- Locks a pair of snips shut and is worked by the thumb of the hand that holds them.
- Datum: axis of its pivot bolt, −y toward the catch, −x toward the jaws, z = 0 at its underside.
- Pivot: 7.85 mm collar. The head leaves 1.5 mm for the latch above a wave washer.
- Catch: 6.8 mm collar at (0, −24.6), under a 9.8 mm head.
- The snips' spring pulls the two bolts apart with 67 N. A squeeze brings them up to 1.7 mm closer.
- It must stay seated in a tool bag, come free only after a squeeze, and swing up to 43.5° toward the jaws.
- Cut sheet slides past on the jaw side at z = 2.9 and above, and must not snag.
- 20,000 a year; rain, gloves.

The spring already pulls the bolts apart, so I let it do the locking. The hook's lip rises about 16° toward its opening. The spring draws the catch into the notch, and the latch cannot swing out until a squeeze brings the bolts closer. The notch's corners have a 3.4 mm radius, to match the 6.8 mm collar, with room above it for the squeeze.

A flat hook is a stamping: 1.5 mm C45 strip, which fills the room under the head, hardened and plated. The pivot hole is 8 mm.

For a gloved thumb, the jaw-side edge is folded up into a tab 6 mm high, with an inside radius of 2.25 mm so that C45 bends without cracking. This tab reaches into the path of the sheet, so its end is cut as a slanting ramp that the strip slides off. A pressed bead beside the tab, 1.2 mm high, gives the thumb more hold.

CAD program (CadQuery, mm):

```python
"""Latch."""

import math

import cadquery as cq

SPLAY = 4  # each handle's web against the tool's axis
PIN = (33.5, 10)  # tail bolt, in the handle's frame: origin at the handle pivot, x along the web
TAIL_Y = PIN[0] * math.sin(math.radians(SPLAY)) + PIN[1] * math.cos(math.radians(SPLAY))
LATCH_T, LATCH_R, NOTCH_R = 1.5, 7, 3.5
LATCH_HOLE = 8
HOOK_Y = -2 * TAIL_Y
HEEL_Y = -28
LATCH_BACK = [(-LATCH_R, LATCH_R, 6.8), (-LATCH_R, HEEL_Y, 0), (1, -36.5, 2)]
LATCH_FRONT = [(5, -31, 2), (5, HOOK_Y - NOTCH_R + 1.4, 0.8), (-NOTCH_R, HOOK_Y - NOTCH_R - 1.1, 3.4),  # the tip rises: the spring seats the hook, a squeeze frees it
               (-NOTCH_R, HOOK_Y + NOTCH_R + 1.5, 3.4), (5, HOOK_Y + NOTCH_R + 2.6, 1.5),  # room for the bolt in a full squeeze
               (5, -11, 20), (LATCH_R + 1, LATCH_R, 6.8)]
TAB_Y, TAB_H, TAB_R = -8.5, 6, 1.5 * LATCH_T  # thumb tab, with a wide bend for C45
TAB_RAMP = [(0, HEEL_Y), (45, -23.5), (90, -18)]  # degrees into its bend and y: its end is a ramp, which the cut strip and the catch bolt slide off
TAB_TOP_Y = -15
BEAD_Y, BEAD_L, BEAD_W, BEAD_H = -11, 7, 2.5, 1.2


def rounded(corners):
    """A closed outline from corners: (x, y, radius)."""
    outline = cq.Workplane("XY")
    for i, (x, y, r) in enumerate(corners):
        corner = cq.Vector(x, y)
        back = (cq.Vector(*corners[i - 1][:2]) - corner).normalized()
        ahead = (cq.Vector(*corners[(i + 1) % len(corners)][:2]) - corner).normalized()
        half = back.getAngle(ahead) / 2
        start = corner + back * (r / math.tan(half))
        end = corner + ahead * (r / math.tan(half))
        outline = outline.lineTo(start.x, start.y) if i else outline.moveTo(start.x, start.y)
        if r:
            middle = corner + (back + ahead).normalized() * (r / math.sin(half) - r)
            outline = outline.threePointArc((middle.x, middle.y), (end.x, end.y))
    return outline.close()


def beyond(fold, edge):
    """The room on the -x side of an edge that runs slanting into a fold. fold: x along its axis, y toward its start; edge: (degrees, x)."""
    sections = [
        cq.Workplane(fold.rotated((angle, 0, 0))).moveTo(x - 10, 4).rect(20, 6).val()
        for angle, x in edge
    ]
    return cq.Workplane(obj=cq.Solid.makeLoft(sections))


outer_r = TAB_R + LATCH_T
diagonal = math.sqrt(0.5)
fold = cq.Plane(origin=(-LATCH_R, 0, outer_r), xDir=(0, 1, 0), normal=(-1, 0, 0))
tab = (
    cq.Workplane("XZ", origin=(-LATCH_R, TAB_Y, outer_r))
    .moveTo(0, -outer_r)
    .threePointArc((-outer_r * diagonal, -outer_r * diagonal), (-outer_r, 0))
    .lineTo(-outer_r, TAB_H - outer_r)
    .lineTo(-TAB_R, TAB_H - outer_r)
    .lineTo(-TAB_R, 0)
    .threePointArc((-TAB_R * diagonal, -TAB_R * diagonal), (0, -TAB_R))
    .close()
    .extrude(TAB_Y - HEEL_Y)
    .cut(beyond(fold, TAB_RAMP))
)
tab = tab.cut(
    cq.Workplane("YZ")
    .polyline([(HEEL_Y, outer_r), (TAB_RAMP[-1][1], outer_r), (TAB_TOP_Y, TAB_H), (HEEL_Y, TAB_H)])
    .close()
    .extrude(-2 * LATCH_R)
)

# thumb bead
bead = (
    cq.Workplane("XY", origin=(0, BEAD_Y, 0))
    .slot2D(BEAD_L + 2 * BEAD_H, BEAD_W + 2 * BEAD_H, 90)
    .extrude(BEAD_H, taper=45)
)

latch = (
    rounded(LATCH_BACK + LATCH_FRONT)
    .moveTo(0, 0)
    .circle(LATCH_HOLE / 2)
    .extrude(LATCH_T)
    .union(bead.translate((0, 0, LATCH_T)))
    .cut(bead)
    .union(tab)
)

result = latch
```
